Please design the cross member that carries the main air circuit breaker in a switchboard section 425 wide. Two are used in each line-up, so 400 a year.

Measure from the section's middle, the frame's front and the floor. At each side a welded steel strut offers a level ledge at z 800, from 167 to 196.5 off the middle; a lip 25 high rises at its outer edge, with an inside radius of 2. Its inner edge is bent down with an outside radius of 4, so the level part begins at 171. From y 79 forward that edge is flat instead, but slants from 167 to 175 at the strut's front end, y 55. The breaker's steel cassette has its flat underside at z 830. It has M6 threads at x ±100, at y 90 for the front member and y 205 for the rear one. At y 205 two bolt heads also hang 7.3 below the cassette, at x ±16, with washers 18 across. Two screw heads 9.5 across hang 3.7 below it at x -35.5, y 41 and 54. The cassette has no path to earth but its M6 screws and the two members.

Breaker and cassette weigh 52 kg. The breaker is racked 70 mm forward and its lever is pushed down by hand, so allow 1 kN on either member alone. Indoors, 35 °C.

The member has to bridge 334 mm between the ledges and fill the 30 mm up to the cassette. A channel does both: 60 wide, with its web under the cassette and two flanges 30 high whose edges stand on the ledges and are welded there. It is laser cut and bent from 2 mm DC01 and powder coated with the frame.

At 385 long, it ends 4 mm short of each ledge's lip, which keeps it out of the lip's bend.

Two 6.5 holes at ±100 let M6 screws come up from below. A slot of 58 x 26 in the middle clears the hanging bolt heads by 4 mm all round their washers. The front member doesn't need it, but with it one part fits both places. That member's front face, at y 60, clears the screw head at y 54 by 1.25 mm.

The slot is also the weakest section. The ledge begins furthest out under the front member's front flange, at 173. With 1 kN on the two screw places, 500 N x 73 mm / 860 mm³ gives about 42 MPa, which is low for this steel.

The member also earths the cassette. The M6 screws pass through clearance holes, and on powder coat their heads wouldn't make a reliable contact. Before coating, the underside of the web is therefore masked round both holes, 16 across, so that the heads, 12 across, clamp on bare steel. This goes for both members, so each line-up takes four masks.

The part in FreeCAD (millimetres):

```python
"""Breaker bearer. Welded across two struts.
The origin is the middle of the web's top, which lies at z 830 from the floor and at y 90 or 205 from the frame's front."""

import FreeCAD as App
import Part
from FreeCAD import Vector

NARROW = 425
THICK = 2
CLEAR = 6.5
POST_STEP = 14
BEARER_Z = 800
CASSETTE_Z = 830
CASSETTE_BOLTS = [(x, y) for x in (-100, 100) for y in (90, 205)]

high = CASSETTE_Z - BEARER_Z
length = NARROW - 2 * POST_STEP - 12
width = 58 + THICK


def rounded_block(width, top, r):
    """Block from the foot of the flanges up to top, with its two long top edges rounded."""
    block = Part.makeBox(length, width, high + top, Vector(-length / 2, -width / 2, -high))
    edges = [e for e in block.Edges
             if abs(e.CenterOfMass.z - top) < 0.01 and abs(e.CenterOfMass.y) > 1]
    return block.makeFillet(r, edges)


# The inside radius of the bends is THICK
channel = rounded_block(width, 0, 2 * THICK).cut(rounded_block(width - 2 * THICK, -THICK, THICK))

# Masked before coating, 16 across on the web's underside: the screw heads earth the cassette
holes = [Part.makeCylinder(CLEAR / 2, 3 * THICK, Vector(x, 0, -2 * THICK)) for x, _ in CASSETTE_BOLTS[::2]]

# for the bolt heads that hang under the cassette
r = 13
x = 58 / 2 - r
z = -2 * THICK
slot = Part.Wire([
    Part.LineSegment(Vector(-x, -r, z), Vector(x, -r, z)).toShape(),
    Part.Arc(Vector(x, -r, z), Vector(x + r, 0, z), Vector(x, r, z)).toShape(),
    Part.LineSegment(Vector(x, r, z), Vector(-x, r, z)).toShape(),
    Part.Arc(Vector(-x, r, z), Vector(-x - r, 0, z), Vector(-x, -r, z)).toShape(),
])
holes.append(Part.Face(slot).extrude(Vector(0, 0, 3 * THICK)))

result = channel.cut(holes).removeSplitter()
Part.show(result)
```
